A U-shaped gripper finger in 1.5 mm sheet is open at its back and tip, and this cover closes it and ties the two cheeks together against sideways knocks. The cheeks are 27.65 mm apart inside. From the finger's main pivot, their back edge runs 5 mm outward of it and straight to 30 mm ahead, then slants inward by 25° and ends 49.5 mm ahead. The gripping sheet's inner face is 11.25 mm inward of the pivot, and meets the cheeks in an inside radius of 1.5 mm. An arm's eye, 10 mm in diameter and 2 mm thick, turns on the pivot midway between the cheeks, with a nylon sleeve 6.35 mm in diameter and 12.7 mm long on each side of it. Fixing is by 3 mm push rivets through 3.4 mm holes in each cheek, 10.2 mm ahead of the pivot and level with it, and 37.6 mm ahead and 4.1 mm inward. The rivets grip 3.3 mm. Yearly need: 4,800, made without press dies.

The cover follows the cheeks' edge, so it is a strip with a 25° knee and a 65° heel whose last panel closes the tip. The rivets need something to hold behind each cheek, which adds four tabs and makes six bends. It is laser cut from 1.5 mm 5052-H32, which folds at a radius equal to its thickness; cheek, tab and gap then add up to the 3.3 mm grip.

At 27.05 mm wide it slides between the cheeks with 0.3 mm each side. The tip panel stops 0.4 mm short of the gripping sheet. A notch 9 mm wide and 3.7 mm deep clears the arm's eye.

Slots 1.5 mm wide beside each tab reach past the bend, so the tab folds without tearing the panel. The 3.1 mm rivet holes lie about 0.5 mm from the end of the tabs' bends and would be pulled oval, so they are drilled after folding.

CAD program (CadQuery, mm):

```python
"""Finger back. The origin lies on the main pivot, midway between the cheeks; +X points inward to the gripping sheet, -Y ahead to the tip."""

import math
import cadquery as cq

PLATE_T = 2  # the arm's eye
FINGER_T = 1.5
BEND_RATIO = 1  # inside bend radius over thickness, the least that 5052-H32 takes
SLEEVE_PLAY = 0.25  # the pivot's lock nut is backed off half a turn, since the nylon sleeves grow with damp and warmth
BLEND_R = 1
SLEEVE_L = 12.7
FINGER_L, KNEE_L, KNEE_ANGLE = 49.5, 30, 25
FINGER_INSIDE = 2 * SLEEVE_L + PLATE_T + SLEEVE_PLAY  # at the pivots the cheeks are springy, and follow sleeves and nut through the bends' scatter
FINGER_HEAD_R = 5
JAW_X = 12.75  # outer face of the gripping sheet, from the pivot
FINGER_BEND = (BEND_RATIO + 1) * FINGER_T  # outside radius
JAW_L = FINGER_L - KNEE_L
SLANT_L = JAW_L / math.cos(math.radians(KNEE_ANGLE))
HEEL_X = JAW_L * math.tan(math.radians(KNEE_ANGLE)) - FINGER_HEAD_R
RIVET_INSET, RIVET_DROP = 5, 10.2
TAB_HOLE = 3.1
BACK_PLAY, TIP_GAP = 0.3, 0.4
BACK_W = FINGER_INSIDE - 2 * BACK_PLAY
BACK_START, BACK_CORNER_R, TIP_CORNER_R = 1, 2, 1.5
NOTCH_W, NOTCH_L = 9, 3.7  # clears the arm's eye
TRIANGLE_R, TRIANGLE_DROP = 4.5, 15
TAB_W, TAB_L, TAB_CORNER_R = 10, 8.5, 3  # length and corners
RELIEF_W, RELIEF_L = 1.5, FINGER_BEND + FINGER_T / 2  # reaches past the bend
HEEL_ANGLE = 90 - KNEE_ANGLE
TAB_ROOT = BACK_W / 2 - FINGER_BEND


def tab_cutouts():
    """What a panel of the finger back gives up for a pair of tabs and their relief slots."""
    return (
        cq.Workplane("XY")
        .rarray(1, BACK_W, 1, 2)
        .rect(TAB_W + RELIEF_W, 2 * FINGER_BEND)
        .extrude(FINGER_T)
        .rarray(TAB_W + RELIEF_W, BACK_W, 2, 2)
        .slot2D(2 * RELIEF_L, RELIEF_W, 90)
        .extrude(FINGER_T)
    )


def tab_pair():
    inside_r = BEND_RATIO * FINGER_T
    mid = inside_r * math.sqrt(0.5)
    return (
        cq.Workplane("YZ")
        .moveTo(BACK_W / 2, TAB_L)
        .lineTo(BACK_W / 2, FINGER_BEND)
        .tangentArcPoint((TAB_ROOT, 0), relative=False)
        .lineTo(TAB_ROOT, FINGER_T)
        .threePointArc((TAB_ROOT + mid, FINGER_BEND - mid), (BACK_W / 2 - FINGER_T, FINGER_BEND))
        .lineTo(BACK_W / 2 - FINGER_T, TAB_L)
        .close()
        .extrude(TAB_W / 2, both=True)
        .edges("|Y and >Z")
        .fillet(TAB_CORNER_R)
        .faces(">Y")
        .workplane(origin=(0, 0, RIVET_INSET))
        .hole(TAB_HOLE)
        .mirror("XZ", union=True)
    )


# outer and inner corners of the bent strip
knee = (-FINGER_HEAD_R, -KNEE_L)
knee_inside = (FINGER_T - FINGER_HEAD_R, FINGER_T * math.tan(math.radians(KNEE_ANGLE / 2)) - KNEE_L)
heel = (HEEL_X, -FINGER_L)
heel_inside = (HEEL_X + FINGER_T * math.tan(math.radians(HEEL_ANGLE / 2)), FINGER_T - FINGER_L)
tip_x = JAW_X - FINGER_T - TIP_GAP

cover = (
    cq.Workplane("XY")
    .polyline([
        (-FINGER_HEAD_R, -BACK_START),
        knee,
        heel,
        (tip_x, -FINGER_L),
        (tip_x, FINGER_T - FINGER_L),
        heel_inside,
        knee_inside,
        (FINGER_T - FINGER_HEAD_R, -BACK_START),
    ])
    .close()
    .extrude(BACK_W / 2, both=True)
)
for corner, radius in (
    (knee, FINGER_BEND),
    (knee_inside, BEND_RATIO * FINGER_T),
    (heel, FINGER_BEND),
    (heel_inside, BEND_RATIO * FINGER_T),
):
    cover = cover.edges("|Z").edges(cq.selectors.NearestToPointSelector((*corner, 0))).fillet(radius)
cover = cover.edges("|X").edges(">Y").fillet(BACK_CORNER_R)
cover = cover.edges("|Y").edges(">X").fillet(TIP_CORNER_R)

# panel planes, with x running ahead along the panel and the normal pointing inward
turn = math.radians(KNEE_ANGLE)
back = cq.Plane((-FINGER_HEAD_R, 0, 0), (0, -1, 0), (1, 0, 0))
slant = cq.Plane((*knee, 0), (math.sin(turn), -math.cos(turn), 0), (math.cos(turn), math.sin(turn), 0))

notch = cq.Workplane(back).center(BACK_START + NOTCH_L / 2, 0).rect(NOTCH_L, NOTCH_W).extrude(FINGER_T)
cover = (
    cover.cut(notch)
    .edges("|X")
    .filter(lambda e: math.isclose(abs(e.Center().z), NOTCH_W / 2, abs_tol=1e-4))
    .fillet(BLEND_R)
)

triangle = (
    cq.Workplane(back)
    .center(TRIANGLE_DROP, 0)
    .polygon(3, 2 * TRIANGLE_R)
    .extrude(FINGER_T)
    .edges("|X")
    .fillet(BLEND_R)
)
cover = cover.cut(triangle)

cutouts, tabs = tab_cutouts().val(), tab_pair().val()
for panel, at in ((back, RIVET_DROP), (slant, SLANT_L / 2)):
    place = cq.Location(panel) * cq.Location((at, 0, 0))
    cover = cover.cut(cq.Workplane(obj=cutouts.moved(place))).union(cq.Workplane(obj=tabs.moved(place)))

result = cover
```
